- One of eight fixing points for the removable floor of a control console.
- Joined for good to the inside of a 1.5 mm aluminium wall, its underside level with the floor's upper face.
- The floor is 1.5 mm sheet. An M4 × 8 screw comes up through it, 10 mm from the wall.
- The floor carries battery, circuit boards and sockets, about 3 kg in all, and is taken off for service.
- Wires run close above: no sharp corners inside.
- Room: 20 mm out from the wall; at the tightest of the eight places a fuse holder on the floor begins 20.5 mm out.
- 2,400 a year.

The screw needs a thread that survives repeated service, and 1.5 mm sheet can't give one. A small block of 6 mm 5052 can: the M4 gets six millimetres of thread, one and a half diameters, with no loose nut to hold behind a closed wall. The 8 mm screw passes the floor and ends half a millimetre above the tab.

5052 welds to the aluminium wall along the tab's straight 16 mm edge. The thread's edge is 8 mm from that weld.

The tab stands 18 mm out, which leaves 6 mm of metal beyond the thread and on either side of it. Its share of the load is only about 4 N, so handling and thread wear set these sizes, not strength. The two free corners have 5 mm radii to spare the wires.

The blanks are laser-cut, drilled and tapped in a jig, then tumbled to take off the burrs.

CAD program (build123d, mm):

```python
"""Console tab."""

from math import acos, atan2, cos, hypot, pi, sin
from build123d import *

TAB, TAB_SCREW = (18, 16, 6), 10
Z = Vector(0, 0, 1)
ABOVE = (Align.CENTER, Align.CENTER, Align.MIN)


def hole(at, along, d, depth):
    """A plain hole from a face."""
    with Locations(Plane(at, z_dir=along)):
        Cylinder(d / 2, depth, align=ABOVE, mode=Mode.SUBTRACT)


def cross_hole(at, along, d, span=400):
    """A hole right through, to both sides of a point."""
    hole(Vector(at) - along * (span / 2), along, d, span)


def belt(circles, plane=Plane.XZ):
    """The outline that runs anticlockwise round circles (x, y, r); a negative r is a hollow, 0 a corner."""
    after = circles[1:] + circles[:1]
    normals = [atan2(b[1] - a[1], b[0] - a[0]) - acos((a[2] - b[2]) / hypot(b[0] - a[0], b[1] - a[1])) for a, b in zip(circles, after)]
    rim = lambda c, angle: (c[0] + c[2] * cos(angle), c[1] + c[2] * sin(angle))
    with BuildSketch(plane) as outline:
        with BuildLine():
            for a, b, n, m in zip(circles, after, normals, normals[1:] + normals[:1]):
                Line(rim(a, n), rim(b, n))
                if b[2]:
                    turn = (m - n) % (2 * pi) - (2 * pi if b[2] < 0 else 0)
                    ThreePointArc(rim(b, n), rim(b, n + turn / 2), rim(b, m))
        make_face()
    return outline.sketch


def rounded(corners, plane=Plane.XZ):
    """A polygon (x, y, corner radius), anticlockwise."""
    circles = []
    for before, here, after in zip(corners[-1:] + corners[:-1], corners, corners[1:] + corners[:1]):
        u, v = ((Vector(*p[:2]) - Vector(*here[:2])).normalized() for p in (before, after))
        middle = Vector(*here[:2]) + (u + v).normalized() * (here[2] / sin(acos(u.dot(v)) / 2))
        circles.append((middle.X, middle.Y, here[2] if v.cross(u).Z > 0 else -here[2]))
    return belt(circles, plane)


with BuildPart() as tab:
    extrude(rounded([(0, -TAB[1] / 2, 0), (TAB[0], -TAB[1] / 2, 5), (TAB[0], TAB[1] / 2, 5), (0, TAB[1] / 2, 0)], Plane.XY), TAB[2], dir=Z)
    cross_hole((TAB_SCREW, 0, 0), Z, 4)

result = tab.part
```
